- Four of these hold a controller in the cut-out of a sheet-steel cabinet door. Each takes the pull of one screw and passes it to the door's back.
- Datum: the screw's axis, at the door's rear face.
- The screw is 3.5 mm thick and 19 long, with a 6.6 mm head. It enters a plastic boss, up to 7.4 mm across, whose end stands 8.5 mm behind the door. It needs at least 10 mm of thread in the boss.
- The door is cut away round the boss: a notch 8.5 mm wide, running out of the main cut-out, whose edge is 5 mm from the axis.
- The controller's side wall stands 5.5 mm from the axis, on the cut-out's side.
- Load: a sponge gasket of 3,700 mm², taken at 50 kPa, pushes with 185 N, so 46 N falls on each clamp.
- Fitted from behind with one screwdriver. Indoors, humid at times.
- 12,000 a year.

The screw sits over a notch, so its pull has to be carried across to sound sheet on both sides. A U-shaped bridge does that: 16 mm wide over its legs, 13 inside, 9 long. The legs land 2.25 mm outside the notch and 0.5 mm behind the cut-out's edge.

It is 16 mm high. That leaves 6 mm between web and boss, so the screw never tightens on the boss, and 11.5 mm of thread still engages.

Nobody has to hold the clamp while driving the screw. The controller's wall is 1 mm from its long side, and a corner meets it after about 7 degrees of turn.

I blank and form it from 1.5 mm DC01, and zinc plate it against rust. Beside the 3.8 mm hole the web has (9 - 3.8) x 1.5² / 6 = 1.95 mm³. With 46 N in the middle of a 14.5 mm span that gives 86 MPa; mild steel carries that, but the tightening torque is to be tested.

The model, in build123d:

```python
"""Clamp."""

from build123d import *

CLAMP = (9, 16, 16)
CLAMP_T = 1.5


def both_sides(half):
    return half + [(-x, y) for x, y in reversed(half)]


def folded(middle, thickness, radius):
    """Section of a bent sheet about its middle line."""
    with BuildSketch() as section:
        with BuildLine():
            FilletPolyline(*middle, radius=radius + thickness / 2)
        trace(line_width=thickness)
    return section.sketch


length, width, height = CLAMP
with BuildPart() as clamp:
    with BuildSketch(Plane.YZ):
        add(folded(both_sides([((width - CLAMP_T) / 2, 0), ((width - CLAMP_T) / 2, height - CLAMP_T / 2)]), CLAMP_T, CLAMP_T))
    extrude(amount=length / 2, both=True)
    Hole(3.8 / 2)

result = clamp.part
```
